Each of a gripper's three fingers sits on a slide that moves 6 mm radially in an anodised aluminium guide (1,800 a year). From its underside, midway between the finger screws, the guide is a 10.3 mm slot with three 15° grooves a side at heights 1.5, 5.9 and 10.3, 14.3 mm across their floors and 0.94 mm wide there (top pair 12.9 and 1.31), ending 6.5 mm outward when open, with a wall at 11.6 and a plate at height 14; the drive is a hook 7.5 wide and 2.5 thick on a 3.6 neck, whose outer face crosses the underside 7.55 mm inward and leans 35° inward as it rises. On top go two M4 screws 13 apart with 6 mm sleeves, seated 2 deep; below, a cam with a 7 mm head on a 5.6 neck is shifted 4 mm by M2 screws; loads: 1,100 N upward, or 213 N radially at height 100.5.

Tipping decides the guide: 213 N × 94.6 mm above the middle groove is 20.2 N m. The slide is 30.4 mm long, and about 20 mm of its shortest ribs stay guided when open. Six ribs give 9.7 mm of bearing width, so the edge pressure is 31 MPa.

I mill it from 16MnCr5 on a holding foot, case-harden it, and grind flanks, top and sleeve seats. The flanks get 0.01 mm of play; the 10 mm core and the rib tips stand 0.15 mm clear, so only flanks carry.

The inner end is cut at 35°, with a T-slot 7.8 mm wide behind a 4.4 mm throat. It stays as milled, so it has 0.06 mm of play a face for distortion in hardening. The lips are 2 mm thick.

Underneath, a second T-slot with 0.7 mm ledges holds the cam. The ledges stop short at the inner end, where the cam is laid in. The entry's corner radii are 1 mm, which clears the square corners of its head, 4 mm long and 7 mm wide, by 0.09 mm; radii of 1.6 mm would foul them by 0.06 mm.

CAD program (CadQuery, mm):

```python
"""Base jaw."""

import math
import cadquery as cq

TAP_DRILL = {2: 1.6, 2.5: 2.05, 3: 2.5, 4: 3.3, 5: 4.2}
CLEAR = {2: 2.2, 2.5: 2.7, 3: 3.4, 4: 4.3, 5: 5.3}
LEAD_IN = 0.3
JAW_STROKE = 6
WEDGE_ANGLE = 35  # from the central axis
SLOPE = math.tan(math.radians(WEDGE_ANGLE))
PISTON_STROKE = JAW_STROKE / SLOPE
JAW_Z, JAW_CORE, JAW_OVER_RIBS = 29, 10, 14
RIB_TIP, RIB_ANGLE = 1, 15
RIB_FIRST, RIB_PITCH = 1.5, 4.4  # above the jaw's underside; the gaps take the grinding wheel
OVER_RIBS = (JAW_OVER_RIBS, JAW_OVER_RIBS, 12.6)  # the top pair is cut back: the guide's top grooves are shallower, to leave 1 of wall beside screws in the housing
RIB_NOSE = 0.4  # chamfer on the inner end of each rib
RIB_HEIGHTS = [RIB_FIRST + k * RIB_PITCH for k in range(len(OVER_RIBS))]
HUB_ROOM_Z = 4.2
DISH_Z = 4.7
ROD_SEAT_Z = DISH_Z - 1.5
PISTON_Z = HUB_ROOM_Z + PISTON_STROKE
ROD_L = 20.1
HOOK_R = 17.5
HOOK_T = 2.5
WEDGE_Z = PISTON_Z + ROD_SEAT_Z + ROD_L
JAW_R = 30
FINGER_PITCH = 13
FINGER_SCREW = 4
FINGER_X = (-FINGER_PITCH / 2, FINGER_PITCH / 2)
JAW_INNER, JAW_OUTER, JAW_H = -19.4, 11, 13.8
JAW_STEP_X, JAW_STEP_H = -16.2, 11.5  # at assembly the step meets the hook's tip, with the slot right under it
HOOK_PLAY, T_SLOT_W, THROAT_W, LIP_T = 0.06, 7.8, 4.4, 2  # the slot stays as milled; the play takes up the quench
JAW_HOOK_X = HOOK_R + (WEDGE_Z - JAW_Z) * SLOPE - JAW_R  # where the hook's face crosses the jaw's underside
JAW_THREAD_DEPTH, JAW_DRILL_DEPTH = 8.3, 9.4
SLEEVE_SEAT_D = 6
JAW_SEAT_DEPTH = 2
CAM_L = 4
CAM_W = 7
CAM_NECK_W = 5.6
CAM_SLOT_X, CAM_SLOT_H, CAM_SLOT_CORNER, CAM_LEDGE_T = (-6, 8.3), 3.6, 3, 0.7
CAM_ENTRY_X, CAM_ENTRY_CORNER = -0.2, 1  # the ledges stop short here, where the cam is laid in, square corners and all
CAM_GAP = 0.1
CAM_SCREW = 2
CAM_SCREW_Y = 1.65
CAM_SCREW_Z = 1.8


def hook_face(x):
    """The hook's face through (x, 0, 0): +Z is its outward normal, +X runs down the slope."""
    a = math.radians(WEDGE_ANGLE)
    return cq.Plane(origin=(x, 0, 0), xDir=(math.sin(a), 0, -math.cos(a)), normal=(math.cos(a), 0, math.sin(a)))


def rib_half(y):
    """Half the thickness of a guide rib, y from the jaw's middle."""
    return RIB_TIP / 2 + (JAW_OVER_RIBS / 2 - y) * math.tan(math.radians(RIB_ANGLE))


def guide_section(bottom, top):
    """Corners (y, z) of a jaw's section."""
    root = JAW_CORE / 2
    side = [(root, bottom)]
    for z, over in zip(RIB_HEIGHTS, OVER_RIBS):
        tip = over / 2
        side += [(root, z - rib_half(root)), (tip, z - rib_half(tip)),
                 (tip, z + rib_half(tip)), (root, z + rib_half(root))]
    side.append((root, top))
    return side + [(-y, z) for y, z in reversed(side)]


def rib_nose(y, height):
    """Where the upper flank of a rib runs out on the jaw's inner end, y from the middle."""
    z = height + rib_half(abs(y))
    slant = JAW_HOOK_X - (HOOK_T + HOOK_PLAY + LIP_T) / math.cos(math.radians(WEDGE_ANGLE)) - z * SLOPE
    return max(slant, JAW_INNER), y, z


lip = -HOOK_T - HOOK_PLAY
jaw = (
    cq.Workplane("YZ", origin=(JAW_INNER, 0, 0))
    .polyline(guide_section(0, JAW_H)).close()
    .extrude(JAW_OUTER - JAW_INNER)
    .faces(">X").edges().chamfer(LEAD_IN)
)
jaw = jaw.cut(
    cq.Workplane("XY")
    .box(JAW_H, JAW_OVER_RIBS, JAW_H, centered=(False, True, False))
    .translate((JAW_STEP_X - JAW_H, 0, JAW_STEP_H))
)

# Slanted end with the T-slot for the hook
for top, width, depth in ((HOOK_PLAY, T_SLOT_W, HOOK_PLAY - lip), (HOOK_PLAY, THROAT_W, JAW_H),
                          (lip - LIP_T, 2 * JAW_OVER_RIBS, JAW_H)):
    jaw = jaw.cut(
        cq.Workplane(hook_face(JAW_HOOK_X)).workplane(offset=top).rect(4 * JAW_H, width).extrude(-depth)
    )
noses = [rib_nose(side * (JAW_CORE + JAW_OVER_RIBS) / 4, height) for height in RIB_HEIGHTS for side in (-1, 1)]
edges = jaw.edges().vals()
nose_edges = [min(edges, key=lambda e: e.distance(cq.Vertex.makeVertex(*nose))) for nose in noses]
jaw = jaw.newObject(nose_edges).chamfer(RIB_NOSE)

# Sleeve seats and finger threads
fingers = [(x, 0) for x in FINGER_X]
jaw = (
    jaw.copyWorkplane(cq.Workplane("XY", origin=(0, 0, JAW_H)))
    .pushPoints(fingers)
    .cboreHole(FINGER_SCREW, SLEEVE_SEAT_D, JAW_SEAT_DEPTH, JAW_THREAD_DEPTH)
    .pushPoints(fingers)
    .hole(TAP_DRILL[FINGER_SCREW], JAW_DRILL_DEPTH)
    .faces(">Z").edges("%CIRCLE").chamfer(LEAD_IN)
)

# T-slot for the switch cam, its entry, and the holes for its spindle and its lock screw
start, end = CAM_SLOT_X
for z, stop, width, corner in ((0, end, CAM_NECK_W, CAM_ENTRY_CORNER), (CAM_LEDGE_T, end, CAM_W, CAM_SLOT_CORNER),
                               (0, CAM_ENTRY_X, CAM_W, CAM_ENTRY_CORNER)):
    jaw = jaw.cut(
        cq.Workplane("XY", origin=((start + stop) / 2, 0, z))
        .rect(stop - start, width + 2 * CAM_GAP)
        .extrude(CAM_SLOT_H - z)
        .edges("|Z").fillet(corner)
    )
for y, d in ((-CAM_SCREW_Y, CLEAR[CAM_SCREW]), (CAM_SCREW_Y, CAM_SCREW)):
    jaw = jaw.cut(
        cq.Workplane("YZ", origin=(JAW_OUTER, y, CAM_SCREW_Z)).circle(d / 2).extrude(-(JAW_OUTER - CAM_L))
    )

result = jaw
```
